When a user sets the motor on our stirrer, its coupling must find the shaft's cross pin without being lined up. I'd like you to design the piece that does this.

It sits in a sleeve on the motor shaft. Heights are from the sleeve's lower end. The sleeve's bore is 17 mm wide and 30 mm deep, open at the bottom. At height 8 an M4 set screw comes through its wall, with its tip 6.5 mm from the axis.

With the motor down, the stirrer shaft, 8 mm thick, reaches up to height 20. Its steel pin, 3 mm thick and 16 mm long, crosses it at height 15. The pin may stand at any angle as the motor comes down, with only the motor's 16 N to push it round.

The drive is 0.2 N m at up to 1,250 rpm, running dry. The piece comes off with the motor before autoclaving. Quantity: 300 a year.

Weight alone must turn the pin into place, so the piece is a fork with two pointed prongs. Each point has an angle of 60°, which makes its flanks steep enough for the steel pin to slide along dry acetal. The tip is only 0.6 mm wide, so the pin has hardly anything to balance on. Acetal is allowed because the fork never sees the autoclave.

The slot is 3.8 mm wide, which gives the pin 0.8 mm of play, and 19 mm deep, which leaves about 2.5 mm above it. The points end at height 14.2, so the pin at 15 pushes on nearly the full flank.

The fork is turned to 16.9 mm to slide into the sleeve, with an 8.5 mm bore round the shaft, then milled. The sleeve backs the prongs from outside.

The set screw stands in a 4.1 mm pocket and drives the fork positively. It presses with 200 / 7.5 = 27 N on about 8 mm², or 3.3 MPa, which acetal bears easily.

The model, in CadQuery:

```python
"""Fork. Its pointed prongs turn the cross pin into the slot as the motor is lowered.

The sleeve's lower end, from which heights are counted, is at z = 333.
"""

from math import radians, tan
import cadquery as cq

FORK_Z = (333, 363)
FORK_SLOT = (3.8, 19)
SLEEVE_SCREW_Z = (341, 394)
FORK_BORE, FORK_TIP, FORK_POINT = 17, 0.6, 60  # the land and the angle of the prongs' points


def fork_blank():
    return tube(FORK_BORE - 0.1, 4.2, FORK_Z)


def tube(d, wall, span):
    return (
        cq.Workplane("XY", origin=(0, 0, span[0]))
        .circle(d / 2)
        .circle(d / 2 - wall)
        .extrude(span[1] - span[0])
    )


low, high = FORK_Z
ramp = (FORK_BORE - FORK_TIP) / 2 / tan(radians(FORK_POINT / 2))

slot = cq.Workplane("XY", origin=(0, 0, low)).rect(FORK_SLOT[0], 20).extrude(FORK_SLOT[1])
fork = fork_blank().cut(slot)

for s in (-0.5, 0.5):
    point = (
        cq.Workplane("YZ", origin=(-10, 0, 0))
        .polyline([(s * FORK_TIP, low), (s * FORK_BORE, low), (s * FORK_BORE, low + ramp)])
        .close()
        .extrude(20)
    )
    fork = fork.cut(point)

# the set screw stands in it and drives the fork
screw_hole = (
    cq.Workplane("YZ", origin=(FORK_BORE / 2, 0, SLEEVE_SCREW_Z[0]))
    .circle(4.1 / 2)
    .extrude(-2)
)
fork = fork.cut(screw_hole)

result = fork
```
